In a rack lift, a hollow screw that doesn't turn carries a carriage plate and, on top of it, a slewing bearing; one part must centre all three and pass the load between them. The screw's end is 112 mm in diameter with an 88 mm bore, lies level with the carriage's top face and has eight M6 threads on a 100 mm circle. The carriage has a bore of 124 mm; the bearing's inner ring has one of 115 mm, and twelve M8 screws on a 139 mm circle come up through the carriage into it. The load is 5.4 kN downward, or 16 kN either way with 170 N m of torque when the lift is driven into a stop; a camera looks up through the bore, and 200 are made a year.

Three diameters must share one axis, so I turn them on one part, from C45.

Below, a lip 6 mm deep fits into the carriage's 124 mm bore and round the screw's 112 mm end. Above, a spigot of 114.97 mm centres the bearing. The 88 mm bore carries on the screw's, so the camera loses no view.

The screw's end bears against a web 14 mm thick, which takes the eight M6 screws from above, through the bearing's bore. In a stop each bears at most 2 kN of pull and 170 / 0.05 / 8 = 425 N sideways.

A flange 168 mm across and 4 mm thick lies between carriage and bearing, where the twelve M8 screws clamp it. If it alone carried 16 kN from the M8 circle to the lip, it would see 16,000 × 7.5 / 1,040 mm³ = 115 MPa, which C45 bears. So it can stay thin, and every millimetre saved there lowers the vehicle.

The model, in CadQuery:

```python
"""Screw hub."""

import cadquery as cq

CLEARANCE = {3: 3.4, 4: 4.5, 5: 5.5, 6: 6.6, 8: 9, 10: 11}  # ISO 273 medium
MILLED_PLAY = 0.16  # of a large pilot in its milled seat
LEAD_IN = 0.5
SLEW_BORE = 115
SLEW_INNER_PCD = 139
SLEW_SCREWS = 12
SCREW_BORE = 88
SCREW_SPIGOT = 112
SCREW_PCD = 100
SCREW_SCREWS = 8
SCREW_HUB_D, SCREW_HUB_T, SCREW_HUB_PILOT, SCREW_HUB_LOW, SCREW_HUB_WEB = 168, 4, 124, 6, 14

SCREW_HUB_SECTION = [
    (SCREW_BORE / 2, 0),
    (SCREW_SPIGOT / 2, 0),
    (SCREW_SPIGOT / 2, -SCREW_HUB_LOW),
    ((SCREW_HUB_PILOT - MILLED_PLAY) / 2, -SCREW_HUB_LOW),
    ((SCREW_HUB_PILOT - MILLED_PLAY) / 2, 0),
    (SCREW_HUB_D / 2, 0),
    (SCREW_HUB_D / 2, SCREW_HUB_T),
    (SLEW_BORE / 2 - 0.015, SCREW_HUB_T),
    (SLEW_BORE / 2 - 0.015, SCREW_HUB_WEB),
    (SCREW_BORE / 2, SCREW_HUB_WEB),
]

hub = (
    cq.Workplane("XZ")
    .polyline(SCREW_HUB_SECTION)
    .close()
    .revolve(360, (0, 0, 0), (0, 1, 0))
    .faces("<Z or >Z")
    .edges()
    .chamfer(LEAD_IN)
)
hub = (
    hub.copyWorkplane(cq.Workplane("XY", origin=(0, 0, SCREW_HUB_WEB)))
    .polarArray(SCREW_PCD / 2, 22.5, 360, SCREW_SCREWS)
    .hole(CLEARANCE[6])
    .polarArray(SLEW_INNER_PCD / 2, 0, 360, SLEW_SCREWS)
    .hole(CLEARANCE[8])
)

result = hub
```
